A loader's gripping head is screwed from below to the foot of its ram, and this part is the ram's half of that joint. With the ram's axis as datum, it carries a steel tube 127 mm square on the axis and, in front of that, an open box 178 mm wide that reaches from 63.5 to 190.5 mm forward; nine thin sensor leads drop through the joint from 132 to 150 mm forward, within 45 mm of the centre line. The M12 screws reach 17 mm above the head's plate. Head and board weigh 179 kg, and a run into the travel's end buffer adds about 1.3 kN m of sideways tilt. The joint must be square to the ram's guides, and the head has to come off for service. The yearly need is 40.

The flange is S235 plate, laser-cut to 200 x 300 mm and welded under tube and box. It extends 100 mm behind the axis and 200 forward, so both stand on it with a ledge for their welds.

Eight M12 threads are set at 62 mm either side and on the centre line, in rows 84 behind, 84 forward and 168 forward. All are outside the tube, so the screws don't meet its wall. The tilt of 1.3 kN m over 124 mm puts 10.5 kN on one side's three screws. The front row has no middle screw, whose washer would come within about 2 mm of the leads' slot of 100 x 26 mm.

The plate starts at 15.88 mm and is faced to 15.38 after welding and stress relief, which makes the joint square to the guides. That leaves more than one screw diameter of thread. The holes are tapped last.

The part in build123d (millimetres):

```python
"""Ram flange."""

from build123d import *

T2 = 1.9
T13 = 12.7
T16 = 15.88
GRIND = 0.5
SEAT_T = T13 - GRIND
FACED_T = T16 - GRIND  # the finished flange, whose joint face is ground after welding
BEAM_D = 254
BEAM_FRONT = -BEAM_D / 2
RAIL_30 = dict(w=28, h=26, waist=20.5, pitch=80, screw=8, bore=14, sink=12, high=45, gap=6, wide=60, long=97.4, steel=70, holes=40, deep=10)
RAIL_25 = dict(w=23, h=22, waist=16.6, pitch=60, screw=6, bore=11, sink=9, high=40, gap=5.5, wide=48, long=84, steel=58, holes=35, deep=8)
BLOCK_PAD_T = 25
PLATE_BACK = BEAM_FRONT - SEAT_T - RAIL_30["high"] - BLOCK_PAD_T
PLATE_FRONT = PLATE_BACK - T16
SADDLE_SEAT = 12
RAM_W = 127
SADDLE_BACK = PLATE_FRONT + GRIND
RAM_BACK = SADDLE_BACK - SADDLE_SEAT - RAIL_25["high"] - SEAT_T
RAM_Y = RAM_BACK - RAM_W / 2
RAM_FLANGE_W, RAM_FLANGE_L = 200, 300
RAM_BOLTS = [(x, y) for x in (-62, 0, 62) for y in (-168, -84, 84) if (x, y) != (0, -168)]
SPACER_L = 38
GUARD_FRONT = RAM_Y - RAM_W / 2 - SPACER_L - T2
HEAD_BOX_SIZE = (140, 130, 75)
HEAD_GLAND_Y = GUARD_FRONT - RAM_Y - HEAD_BOX_SIZE[2] / 2
LEAD_SLOT = (100, 26)


def holes(diameter, points):
    """Round holes in the sketch that is open."""
    with Locations(*points):
        Circle(diameter / 2, mode=Mode.SUBTRACT)


def lead_slot():
    """The way down for the head's leads, in the sketch that is open."""
    with Locations((0, HEAD_GLAND_Y)):
        SlotOverall(*LEAD_SLOT, mode=Mode.SUBTRACT)


with BuildPart() as flange:
    with BuildSketch():
        with Locations((0, RAM_FLANGE_W / 2)):
            RectangleRounded(RAM_FLANGE_W, RAM_FLANGE_L, 10, align=(Align.CENTER, Align.MAX))
        holes(12, RAM_BOLTS)
        lead_slot()
    extrude(amount=FACED_T)

result = flange.part
```
